The head of a toy robot turns on this part, and its wires pass through it. Y is height above the floor, on the neck's axis; X points to the robot's left, Z forward.

From the top:
- The head's floor, Y 167.2 to 169, has a 13.1 mm square hole. It comes in two halves that close along Z 0.
- The torso's deck, Y 164.3 to 166.1, has a 12.25 mm round hole, halved the same way.
- A drive lever, Y 152.7 to 156.7, clips sideways on a 12 mm round. Its two spring jaws have teeth in front and behind, 1.2 mm wide with 45 degree flanks. They must hold up to about 45 N mm and then click out.

Two ribs in the torso, at X -13.7 to -11.7 and Z ±8.2, from Y 161.3 up, are there to stop a forced head at 21 degrees.

Six 0.8 mm wires arrive as a finished loom, with a plug on each end. 60,000 a year.

Acetal suits a part that turns in a plastic deck and has teeth clicking over it: it slides well and wears little.

The post is a 12 mm tube with a 7 mm bore. The loom's plugs would not pass the bore, so a 1 mm slit runs down the back and the wires are laid in from the side.

Flanges 20 mm across lie under the deck, between deck and head, and above the head's floor. Once the halves close round them, the head can neither lift off nor drop. A 13 mm square between the upper two turns the post with the head.

Two smaller flanges keep the lever at its height. Between them, notches 0.45 mm deep in front and behind take the jaws' teeth; their 45 degree flanks let the teeth climb out.

A tab, 6 mm wide and reaching 15 mm to the -X side, meets the torso's ribs at 21 degrees. The tool parts along the axis, and a slide forms the bore.

The model, in CadQuery:

```python
"""Neck post."""

import math
import cadquery as cq

WALL = 1.8
THIN = 1.2  # ribs, flanges and small covers
RIB_DRAFT = 0.6
PLAY = 0.25  # between mouldings that run on each other
SNUG = 0.05  # between mouldings that lie on each other
RUN = 0.15
HEAD_FLOOR = 167.2
NECK_D, NECK_BORE, NECK_FLANGE_D, NECK_SQUARE = 12, 7, 20, 13
LEVER_LOW = 152.7
LEVER_H = 4
LEVER_FLANGE_D = 16
NECK_NOTCH, NECK_NOTCH_W, NECK_SLIT = 0.45, 1.2, 1  # the jaws' teeth click out at about 45 N mm; the wires go in by the slit
NECK_TAB = 15
NECK_TAB_W = 6
NECK_TAB_Y = 161.3
NECK_FOOT = LEVER_LOW - 1.4
NECK_TOP = HEAD_FLOOR + WALL + 1.6
DECK = 166.1


def lean(height, degrees=RIB_DRAFT):
    return abs(height) * math.tan(math.radians(degrees))


def rib(x0, x1, y0, y1, z0, z1, draft=RIB_DRAFT):
    """A rib or pocket of these sizes at z0, wider by its draft at z1."""
    grow = math.copysign(lean(z1 - z0, abs(draft)), draft)
    width, height = x1 - x0, y1 - y0
    return (
        cq.Workplane("XY", origin=((x0 + x1) / 2, (y0 + y1) / 2, z0))
        .rect(width, height)
        .workplane(offset=z1 - z0)
        .rect(width + 2 * grow, height + 2 * grow)
        .loft(ruled=True)
    )


def disc(d, y0, y1):
    """A disc on the neck's axis between two heights; both faces lean in from the parting, for draft."""
    half = NECK_FLANGE_D
    drop = lean(half)
    outline = [(y0, 0), (y0 + drop, half), (y1 - drop, half), (y1, 0), (y1 - drop, -half), (y0 + drop, -half)]
    slab = cq.Workplane("YZ").polyline(outline).close().extrude(half, both=True)
    return slab.intersect(cq.Workplane("ZX", origin=(0, y0 - 1, 0)).circle(d / 2).extrude(y1 - y0 + 2))


def jaw_notch(side, y0, y1):
    """The notch for a jaw's tooth that points at the neck's axis, with 45 degree flanks."""
    half = NECK_NOTCH_W / 2
    tip, foot = NECK_D / 2 - NECK_NOTCH, NECK_D / 2 + 0.1
    wide = half + foot - tip
    return (
        cq.Workplane("ZX", origin=(0, y0, 0))
        .polyline([(side * tip, -half), (side * tip, half), (side * foot, wide), (side * foot, -wide)])
        .close()
        .extrude(y1 - y0)
    )


def neck_passage():
    y0, y1 = NECK_FOOT - 2, HEAD_FLOOR + 20
    cone = cq.Solid.makeCone(
        NECK_BORE / 2, NECK_BORE / 2 + lean(y1 - y0), y1 - y0, cq.Vector(0, y0, 0), cq.Vector(0, 1, 0)
    )
    return cq.Workplane(obj=cone)


low, high = LEVER_LOW - RUN, LEVER_LOW + LEVER_H + RUN
neck = disc(NECK_D, NECK_FOOT + 0.2, HEAD_FLOOR + WALL + THIN)
for y0, y1 in (
    (DECK - WALL - PLAY - 1.5, DECK - WALL - PLAY),
    (DECK + SNUG / 2, HEAD_FLOOR - SNUG / 2),
    (HEAD_FLOOR + WALL + SNUG, NECK_TOP),
):
    neck = neck.union(disc(NECK_FLANGE_D, y0, y1))
for y0, y1 in ((NECK_FOOT, low), (high, high + THIN)):  # the lever lies between these
    neck = neck.union(disc(LEVER_FLANGE_D, y0, y1))

half = NECK_SQUARE / 2
for s in (1, -1):
    neck = neck.union(rib(-half, half, HEAD_FLOOR - 0.5, HEAD_FLOOR + WALL + 0.5, 0, s * half, -2))
for s in (1, -1):  # runs between the stops
    neck = neck.union(
        rib(-NECK_TAB, -NECK_D / 2 + 1, NECK_TAB_Y, DECK - WALL - PLAY - 0.1, 0, s * NECK_TAB_W / 2, -RIB_DRAFT)
    )

for s in (1, -1):  # a notch for each jaw's tooth
    neck = neck.cut(jaw_notch(s, low, high))
neck = neck.cut(neck_passage())
neck = neck.cut(rib(-NECK_SLIT / 2, NECK_SLIT / 2, NECK_FOOT - 1, NECK_TOP + 1, -NECK_BORE / 4, -NECK_FLANGE_D))

result = neck
```
